All thrust of a ball screw, 2,080 N at peak, goes through this housing into the base. Lengths run from its face toward the carriage, heights from the base's underside. It stands on two seats 25 mm high at ±40 mm, with M5 at 8 and 51 mm and 5 mm dowels at 21 mm; the channel between is 54 mm wide with its floor at 5 mm. The axis is 30.5 mm up. Two bearings, 28 mm across, fill 3 to 19 mm, held by a 41 mm retainer on four M3 (35 mm circle). A lock nut on the screw has its upright set screw at 29 mm. A 34 mm coupling follows from 35 mm, with upright clamp screws at 41 and 67 mm, 11.5 mm off centre. At 73 mm an end plate with a 50 mm bore attaches by M4. A cover sits at 74 mm height, on M5 at 12 mm. Two end buffers bolt on at ±18 mm, 58.5 mm up, seated at 7 mm, and push with about 8 kN in a crash. A sensor board stands on the foot at -40 mm, on two M3 at 38.5 and 62 mm, both at -34.5 mm from the centre. Yearly: 1,200.

The axis lies only 5.5 mm above the seats, so the section is a T: 10 mm thick feet on the seats, and a 52 mm wide body that drops into the channel with 1 mm to spare on each side. It is milled from 6061-T6 and anodised.

The bearing seat, the spigot for the end plate and that end face are cut in one holding, so the motor lines up with the bearings. A 3 mm lip stops the outer rings; at peak thrust its shear is 2,080 / (π × 28 × 3) = 7.9 MPa. Behind the bearings, a 42 mm chamber admits retainer and coupling and leaves 5 mm side walls.

A 36 by 32 mm window in the top reaches the first clamp screw, and a 7 mm hole the second. Above 48.5 mm the front face is cut back 7 mm to seat the buffers.

The part in CadQuery (millimetres):

```python
"""Drive housing."""

import math
import cadquery as cq

SIDES = (-1, 1)
PITCH = {3: 0.5, 4: 0.7, 5: 0.8, 6: 1, 12: 1, 16: 1.5}
CLEAR = {3: 3.4, 4: 4.5, 5: 5.5}
COUNTERBORE = {3: 6, 4: 8, 5: 10}
RUN_OUT = 3  # pitches of drilled hole under a blind thread
LEAD_IN = 0.5
SLIP = 0.02  # a spigot is this much under its bore
TOP_Z = 76
LIFT = 0.5  # cap, end plate and motor flange stand this far off the machine, so that only the base bears on it
AXIS_Z = 30 + LIFT  # the motor stands in line with the centred screw, which the nut and the 60 flange keep from lying lower
TRAVEL_MAX = 148.5
LIMIT_OVER = 1  # the limit sensors trip this far outside the range
BRAKING = 8  # from a limit to the buffers: 113 kg with the rotor's share stop from 500 mm/s in 6.8 at peak force, after 2 ms of delay
RAIL_Y = 40
SEAT_Z = 25
COVER_T = 2
COVER_SCREW_XS, COVER_SCREW_Y, COVER_THREAD = (-276, 245), 21, 10
CARRIAGE_L = 125
SCREW_X = 231
BEARING_W = 8
FIXED_D = 28
COLLAR_L = 5
BEARING_X = SCREW_X + COLLAR_L
RETAINER_X = BEARING_X + 2 * BEARING_W
RETAINER_NOSE = 2.5
RETAINER_PCD = 35
RETAINER_GAP = 0.7
ABUT_D = 23.5  # lip and retainer touch the outer rings only
HOUSING_Y, HOUSING_Z, HOUSING_TOP, FOOT_Y, FOOT_Z = 26, 6, TOP_Z - COVER_T, 47, 35
FOOT_SINK = 5.3
DOWEL_PRESS_D = 4.98  # undersize reamer: an m6 dowel is 0.014 to 0.032 tight
DRIVE_X, DRIVE_L, DRIVE_SCREW_XS, DRIVE_DOWEL_X = 233, 73, (8, 51), 21
CHAMBER_D, SPIGOT_L = 42, 3
CHAMBER_X = RETAINER_X + RETAINER_NOSE - RETAINER_GAP - DRIVE_X
WINDOW_X, WINDOW_L, WINDOW_W, WINDOW_R, WINDOW_Z = 42, 36, 32, 6.5, 42
ACCESS_D = 7  # holes for a straight driver
BUFFER_L = 20
BUFFER_Y = 18
BUFFER_Z = 58.5
BUFFER_THREAD = 9
BUFFER_STEP = TRAVEL_MAX + LIMIT_OVER + BRAKING + CARRIAGE_L / 2 + BUFFER_L - DRIVE_X  # their seat lies this far back in the drive housing
BUFFER_STEP_Z = 48.5
DRIVE_BUFFERS = [(BUFFER_Z, s * BUFFER_Y) for s in SIDES]
PLATE_THREAD = 10
PLATE_SCREWS = [(s * y, z) for s in SIDES for y, z in ((41, 30), (21, 66))]
SOCKET_AT = (-41, 50)
PILOT_D = 50
COUPLING_X = 268
HUB_L = 12
DISC_GAP = 3
CENTRE_L = 8
CLAMP_Y = 11.5
HUB_XS = (COUPLING_X + HUB_L / 2, COUPLING_X + 1.5 * HUB_L + 2 * DISC_GAP + CENTRE_L)
CLAMP_ACCESS = (HUB_XS[1] - DRIVE_X, CLAMP_Y)
BOARD_X = 286
BOARD_HOLES = [(-14.5, 6.5), (9, 6.5)]
BOARD_POSTS = [(BOARD_X + u, SOCKET_AT[0] + v) for u, v in BOARD_HOLES]
POST_HOLES = [(x - DRIVE_X, y) for x, y in BOARD_POSTS]


def diagonal(pcd, centre=AXIS_Z):
    """Four places on the diagonals of a bolt circle."""
    reach = pcd / 2 * math.cos(math.radians(45))
    return [(i * reach, centre + k * reach) for i, k in ((1, 1), (-1, 1), (-1, -1), (1, -1))]


def on_seats(xs):
    """Places on both rail seats' centre lines."""
    return [(x, s * RAIL_Y) for s in SIDES for x in xs]


def bore(spots, d, depth):
    """Flat-bottomed holes with a lead-in."""
    return spots.cskHole(d, d + 2 * LEAD_IN, 90, depth)


def tapped(spots, size, depth):
    """Blind threads with their drilled run-out."""
    return spots.cboreHole(size - PITCH[size], size, depth, depth + RUN_OUT * PITCH[size])


def slab(x0, x1, y0, y1, z0, z1):
    return cq.Workplane("XY", origin=(x0, y0, z0)).box(x1 - x0, y1 - y0, z1 - z0, centered=False)


foot = cq.Workplane("XY", origin=(0, 0, FOOT_Z))
top = cq.Workplane("XY", origin=(0, 0, HOUSING_TOP))
cap_end = cq.Workplane("ZY")
buffer_seat = cq.Workplane("ZY", origin=(BUFFER_STEP, 0, 0))
chamber_floor = cq.Workplane("YZ", origin=(CHAMBER_X, 0, 0))
motor_end = cq.Workplane("YZ", origin=(DRIVE_L, 0, 0))
spigot_end = cq.Workplane("YZ", origin=(DRIVE_L + SPIGOT_L, 0, 0))

# the spigot shares the end plate's bore with the motor's pilot
spigot = (
    cq.Workplane("YZ", origin=(DRIVE_L, 0, AXIS_Z))
    .circle((PILOT_D - SLIP) / 2)
    .extrude(SPIGOT_L)
    .faces(">X")
    .edges()
    .chamfer(LEAD_IN)
    .cut(slab(DRIVE_L - 1, DRIVE_L + SPIGOT_L + 1, -HOUSING_Y, HOUSING_Y, 0, HOUSING_Z))
)

# The T section, its holes for foot screws and dowels, and the threads for the cover.
housing = (
    slab(0, DRIVE_L, -HOUSING_Y, HOUSING_Y, HOUSING_Z, HOUSING_TOP)
    .union(slab(0, DRIVE_L, -FOOT_Y, FOOT_Y, SEAT_Z, FOOT_Z))
    .union(spigot)
    .copyWorkplane(foot)
    .pushPoints(on_seats(DRIVE_SCREW_XS))
    .cboreHole(CLEAR[5], COUNTERBORE[5], FOOT_SINK, FOOT_Z - SEAT_Z)
)
housing = bore(housing.copyWorkplane(foot).pushPoints(on_seats([DRIVE_DOWEL_X])), DOWEL_PRESS_D, FOOT_Z - SEAT_Z)
cover_screws = [(COVER_SCREW_XS[1] - DRIVE_X, s * COVER_SCREW_Y) for s in SIDES]
housing = tapped(housing.copyWorkplane(top).pushPoints(cover_screws), 5, COVER_THREAD)

housing = housing.cut(slab(0, BUFFER_STEP, -HOUSING_Y, HOUSING_Y, BUFFER_STEP_Z, HOUSING_TOP))
housing = tapped(housing.copyWorkplane(buffer_seat).pushPoints(DRIVE_BUFFERS), 3, BUFFER_THREAD)

housing = bore(
    housing.copyWorkplane(spigot_end).pushPoints([(0, AXIS_Z)]), CHAMBER_D, DRIVE_L + SPIGOT_L - CHAMBER_X
)
housing = bore(
    housing.copyWorkplane(chamber_floor).pushPoints([(0, AXIS_Z)]), FIXED_D, DRIVE_X + CHAMBER_X - BEARING_X
)
housing = bore(housing.copyWorkplane(cap_end).pushPoints([(AXIS_Z, 0)]), ABUT_D, CHAMBER_X)
housing = (
    housing.copyWorkplane(cap_end)
    .pushPoints([(z, y) for y, z in diagonal(RETAINER_PCD)])
    .hole(CLEAR[3], CHAMBER_X)
)

# a key reaches the coupling and the lock nut's set screw through it
window = (
    cq.Workplane("XY", origin=(WINDOW_X, 0, WINDOW_Z))
    .rect(WINDOW_L, WINDOW_W)
    .extrude(HOUSING_TOP - WINDOW_Z)
    .edges("|Z")
    .fillet(WINDOW_R)
)
housing = (
    housing.cut(window)
    .copyWorkplane(top)
    .pushPoints([CLAMP_ACCESS])
    .hole(ACCESS_D, HOUSING_TOP - WINDOW_Z)
)
housing = tapped(housing.copyWorkplane(motor_end).pushPoints(PLATE_SCREWS), 4, PLATE_THREAD)
housing = housing.copyWorkplane(foot).pushPoints(POST_HOLES).hole(3, FOOT_Z - SEAT_Z)

result = housing
```
